- Seals the lid of a fog chamber. It keeps in mist, splashes and condensate at almost no pressure.
- Datum: centre of the chamber. The opening is 200 x 256 mm with 50 mm corner radii, and its rim is rounded by 6 mm.
- The flange and the lid both measure 244 x 300 mm, with 72 mm corner radii.
- Ten spacers, 7 mm across, hold flange and lid 2 mm apart. They stand at (±115, ±55), (±96, ±124) and (0, ±143).
- Between the spacers the gap may open to 2.15 mm.
- Liquids: peroxide and chlorine-based disinfectants.
- The lid comes off for repairs and goes back on the same gasket.
- 300 a year.

With a plastic flange and only ten clamping points, the seal has to be soft. Closed-cell EPDM sponge closes under light pressure, soaks up no liquid and stands these disinfectants.

At 3 mm thick it is squeezed by a third at the spacers, and still by 28 % where the gap opens to 2.15 mm. A 2 mm sheet would not touch there at all.

The ring is 16 mm wide. Its outside follows the flange. Its inside begins 6 mm from the opening, where the rounded rim ends and the flat starts. The ten holes are 7.5 mm, so the spacers pass through and stop the screws from crushing the foam. A steel-rule die cuts outline and holes in one stroke, as one piece without joints that could leak.

The model, in OpenSCAD:

```openscad
// Hood gasket, which seals the chamber's lid. The centre of the chamber lies at x = 0, y = 46 (TUB_Y), not at the origin.

$fn = 192;

TUB_W = 200;
TUB_L = 256;
TUB_Y = 46;
TUB_CORNER = 50;
TUB_FLANGE = 22;
GASKET_T = 3;
LIMITER_D = 7;
SIDES = [1, -1];
eps = 0.01;

// The four corners of a bolt pattern.
function grid(width, length, centre = [0, 0]) =
    [for (i = SIDES, j = SIDES) centre + [i * width / 2, j * length / 2]];

BOLT_LINE = TUB_FLANGE - 7;
HANGERS = grid(TUB_W + 2 * BOLT_LINE, 110, [0, TUB_Y]);
CORNER_IN = TUB_CORNER - (TUB_CORNER + BOLT_LINE) * cos(45);
HOOD_BOLTS = concat(
    grid(TUB_W - 2 * CORNER_IN, TUB_L - 2 * CORNER_IN, [0, TUB_Y]),
    [for (i = SIDES) [0, TUB_Y + i * (TUB_L / 2 + BOLT_LINE)]]
);

// Holes through a plate that stands on z = 0.
module holes(points, d, thickness) {
    for (p = points)
        translate([p[0], p[1], -eps])
            cylinder(d = d, h = thickness + 2 * eps);
}

module rounded_box(width, length, radius, z0, z1, centre = [0, 0]) {
    translate([centre[0], centre[1], z0])
        linear_extrude(z1 - z0)
            offset(r = radius)
                square([width - 2 * radius, length - 2 * radius], center = true);
}

module flange_ring(thickness) {
    difference() {
        rounded_box(TUB_W + 2 * TUB_FLANGE, TUB_L + 2 * TUB_FLANGE, TUB_CORNER + TUB_FLANGE,
                    0, thickness, [0, TUB_Y]);
        rounded_box(TUB_W + 12, TUB_L + 12, TUB_CORNER + 6,
                    -eps, thickness + eps, [0, TUB_Y]);
    }
}

difference() {
    flange_ring(GASKET_T);
    holes(concat(HANGERS, HOOD_BOLTS), LIMITER_D + 0.5, GASKET_T);
}
```
